This part connects a grinding attachment to a milling machine: at the rear it fits an ISO 40 spindle for DIN 2080 shanks, with 44.45 mm at the gauge line, 93.4 mm from there to the end, two 16 mm keys and an M16 drawbar pulling 10 kN. In front it meets a flat steel plate with a 40 mm centring bore 7.5 mm deep and six M6 threads on a 76 mm circle; the plate's face may lie up to 60 mm from the gauge line, and two oilers at 58 mm radius must stay reachable. It turns at 30 to 150 rpm with 20 N sideways at the tool, 259 mm ahead of the plate's face, is mounted again and again in a dusty shop, and 100 are made a year.

Repeated mounting wears the taper, while the drawbar thread must stay tough. 16MnCr5 allows both: the taper is case hardened and the thread left soft. The piece is turned, then taper, spigot and flange are ground between centres, so that they share one axis. A flat spigot face and a plain 17 mm mouth on the drawbar hole would leave it no centres to be held by. So the spigot's face has a 60° centre hole 8.5 mm across, with a 4 mm pilot that clears the centre's tip, and the mouth of the drawbar hole has a 60° chamfer from 17 to 19 mm.

The drawbar pulls hardest on the relief behind the taper, where the grinding wheel runs out. It is 24 mm across round the M16 thread: 10,000 / 251 mm² = 40 MPa.

The 63 mm collar has two slots 16.1 mm wide and 10 mm deep for the keys. The flange is 92 mm across, because the screw heads on the 76 mm circle must pass outside the collar; their 11 mm counterbores clear it by 1 mm. The oilers remain free.

With an 11 mm flange and the slots ending 1 mm above it, the plate comes within 23.6 mm of the gauge line. That keeps the tool's overhang short. A 4 mm spigot centres the shank in the plate.

The model, in OpenSCAD:

```openscad
// Shank. Z runs toward the tail. Its zero is the grinding head's nose, 253 mm ahead of the plate's face;
// the gauge line is at z = 276.6.

$fn = 96;
eps = 0.01;

LENGTH = 370;
PLATE_END = 253;
CENTRE_D = 40;
CENTRE_H = 4;

FLANGE_HOLE_D = 6.6;
FLANGE_HOLE_DEPTH = 11;
FLANGE_CBORE_D = 11;
FLANGE_CBORE_DEPTH = 6.5;

GAUGE_D = 44.45;
GAUGE_Z = LENGTH - 93.4;
TAPER_L = 65.4;
TAIL_D = 25.3;
DRIVE_D = 63;
DRIVE_SLOT = 16.1;
DRIVE_FLOOR = 22.5;
TAPER_END = GAUGE_Z + TAPER_L;
TAPER_D = GAUGE_D - TAPER_L * 7 / 24;
DRIVE_Z = GAUGE_Z - 1.6;
DRIVE_DEPTH = 10;
DRIVE_CORNER = 3.5;
DRIVE_ROOT = 0.5;

FLANGE_D = 92;
FLANGE_END = PLATE_END + FLANGE_HOLE_DEPTH;
FLANGE_SCREW_R = 38;

// Outlines as [diameter, z]
SHANK = [
    [0, LENGTH], [TAIL_D - 2, LENGTH], [TAIL_D, LENGTH - 1],
    [TAIL_D, TAPER_END + 3], [TAPER_D, TAPER_END],
    [GAUGE_D, GAUGE_Z], [GAUGE_D, DRIVE_Z],
    [DRIVE_D - 2, DRIVE_Z], [DRIVE_D, DRIVE_Z - 1], [DRIVE_D, FLANGE_END],
    [FLANGE_D - 2, FLANGE_END], [FLANGE_D, FLANGE_END - 1], [FLANGE_D, PLATE_END]
];
SHANK_FRONT = [
    [CENTRE_D - 0.03, PLATE_END], [CENTRE_D - 0.03, PLATE_END - CENTRE_H + 0.5],
    [CENTRE_D - 1, PLATE_END - CENTRE_H], [0, PLATE_END - CENTRE_H]
];
TAIL_GROOVE = [TAIL_D - 1.3, TAPER_END, TAPER_END + 3];  // root diameter, z0, z1

// 60° centre chamfer, counterbore, thread, core hole and drill point, down from the tail's face
DRAWBAR = [
    [0, eps], [19, eps], [19, 0], [17, -1 / tan(30)],
    [17, -8], [16, -8], [16, -40],
    [14, -40], [14, -46], [0, -46 - 0.3 * 14]
];
// 60° centre hole, pilot and drill point, up from the spigot's face
CENTRE_HOLE = [
    [0, -eps], [8.5, -eps], [8.5, 0], [4, 2.25 / tan(30)],
    [4, 7.4], [0, 7.4 + 0.3 * 4]
];

module outline(corners) {
    polygon([for (c = corners) [c[0] / 2, c[1]]]);
}

// Cuts a groove into an outside diameter.
module groove(root, z0, z1) {
    translate([root / 2, z0]) square([5, z1 - z0]);
}

module body() {
    rotate_extrude($fn = 180)
        difference() {
            outline(concat(SHANK, SHANK_FRONT));
            groove(TAIL_GROOVE[0], TAIL_GROOVE[1], TAIL_GROOVE[2]);
            translate([0, LENGTH]) outline(DRAWBAR);
            translate([0, PLATE_END - CENTRE_H]) outline(CENTRE_HOLE);
        }
}

// Counterbored through hole, down from z = 0.
module flange_hole() {
    translate([0, 0, -FLANGE_HOLE_DEPTH - eps])
        cylinder(d = FLANGE_HOLE_D, h = FLANGE_HOLE_DEPTH);
    translate([0, 0, -FLANGE_CBORE_DEPTH])
        cylinder(d = FLANGE_CBORE_D, h = FLANGE_CBORE_DEPTH + eps);
}

// Post with a rounded foot, one corner of the drive slot.
module slot_corner(h) {
    rotate_extrude()
        polygon(concat(
            [[0, h], [0, 0]],
            [for (a = [-90 : 11.25 : 0])
                [DRIVE_CORNER - DRIVE_ROOT + DRIVE_ROOT * cos(a),
                 DRIVE_ROOT + DRIVE_ROOT * sin(a)]],
            [[DRIVE_CORNER, h]]
        ));
}

// Drive slot with its floor at z = 0.
module drive_slot() {
    hull()
        for (x = [-1, 1], y = [-1, 1])
            translate([x * (DRIVE_DEPTH - DRIVE_CORNER), y * (DRIVE_SLOT / 2 - DRIVE_CORNER), 0])
                slot_corner(DRIVE_D / 2);
}

difference() {
    body();

    for (k = [0 : 5])
        rotate([0, 0, 30 + 60 * k])
            translate([FLANGE_SCREW_R, 0, FLANGE_END])
                flange_hole();

    for (a = [0, 180])
        rotate([0, 0, a])
            translate([DRIVE_FLOOR, 0, DRIVE_Z])
                rotate([0, 90, 0])
                    drive_slot();
}
```
